This fastener holds a rubber suction cup under its holder and lets the air through. A user changes the cup from below with ordinary hand tools. Datum: the holder's flat underside, z = 0, with the holder above.

Interfaces:
- Holder: 8 mm counterbore, 1.1 mm deep, then a 90 degree seat narrowing to an M6x1 thread from z = 2.1 to 12.5.
- Cup A: web 6.5 mm thick, 7.58 mm hole, 12.2 mm opening below.
- Cup B: the same hole, 4.9 mm web and a washer of 8.4 by 16 by 1.6 mm.
- Both webs must be squeezed by 0.7 mm, however hard the user tightens.

Also:
- Air bore at least 2.5 mm.
- Nothing below z = -7.5, where the work comes close.
- Cup pull up to 100 N; 0 to 60 °C; 40,000 a year.

Metal has to stop the tightening, because rubber can't. The screw therefore has a 7.9 mm shoulder ending in a 90 degree cone, which locks in the holder's seat when the head is at z = -5.8. Either cup is then squeezed by 0.7 mm. The shoulder is already in the counterbore when the squeeze begins, so no rubber gets pinched.

Between cone and thread, a 4.6 mm relief keeps the thread from binding before the cone seats. With the 3.05 mm bore, its section is 9.3 mm². At 1.5 N m the pull is about 1,250 N, or 134 MPa, well under brass's 310.

The head is 12 mm wide, to pass the 12.2 mm opening, and 1.5 mm high, so it ends at z = -7.3. Its bearing edge is rounded by 0.6 mm to spare the rubber.

The part is turned from brass and drilled through; a 3 mm hexagon socket is broached over the bore, and nickel plating finishes it.

CAD program (CadQuery, mm):

```python
"""Cup screw M6."""

import math
import cadquery as cq

LEAD_IN = 0.3
# M6
d, length, relief_d, seat_d = 6, 11, 4.6, 8
grip, head_d, head_h, edge_r = 5.8, 12, 1.5, 0.6
key, key_depth, bore = 3, 4, 3.05
PILOT_DEPTH, PILOT_PLAY = 1.1, 0.1          # the counterbore, down to its 90 degree seat
RELIEF_FLOOR = 0.8                          # the thread runs out over it
KEY_PLAY = 0.04                             # across the flats of the socket


def screw_shank(r, relief, shoulder):
    """From the shoulder's end up to the thread: the seat's cone, the relief's floor and its 45 degree flank."""
    apex = PILOT_DEPTH + seat_d / 2
    floor_end = apex - relief + RELIEF_FLOOR
    return [(shoulder, apex - shoulder), (relief, apex - relief), (relief, floor_end), (r, floor_end + r - relief)]


r, relief, shoulder, head = d / 2, relief_d / 2, (seat_d - PILOT_PLAY) / 2, head_d / 2
end = -grip - head_h

screw = (
    cq.Workplane("XZ")
    .moveTo(0, end)
    .lineTo(head - LEAD_IN, end)
    .lineTo(head, end + LEAD_IN)
    .lineTo(head, -grip - edge_r)
    .tangentArcPoint((head - edge_r, -grip), relative=False)
    .lineTo(shoulder, -grip)
    .polyline(
        [*screw_shank(r, relief, shoulder), (r, length - (r - relief)), (relief, length), (0, length)],
        includeCurrent=True,
    )
    .close()
    .revolve(360, (0, 0, 0), (0, 1, 0))
)

# air passage and key socket
screw = screw.faces("<Z").workplane().hole(bore)
socket = (
    cq.Workplane("XY")
    .workplane(offset=end)
    .polygon(6, (key + KEY_PLAY) / math.cos(math.pi / 6))
    .extrude(key_depth)
)

result = screw.cut(socket)
```
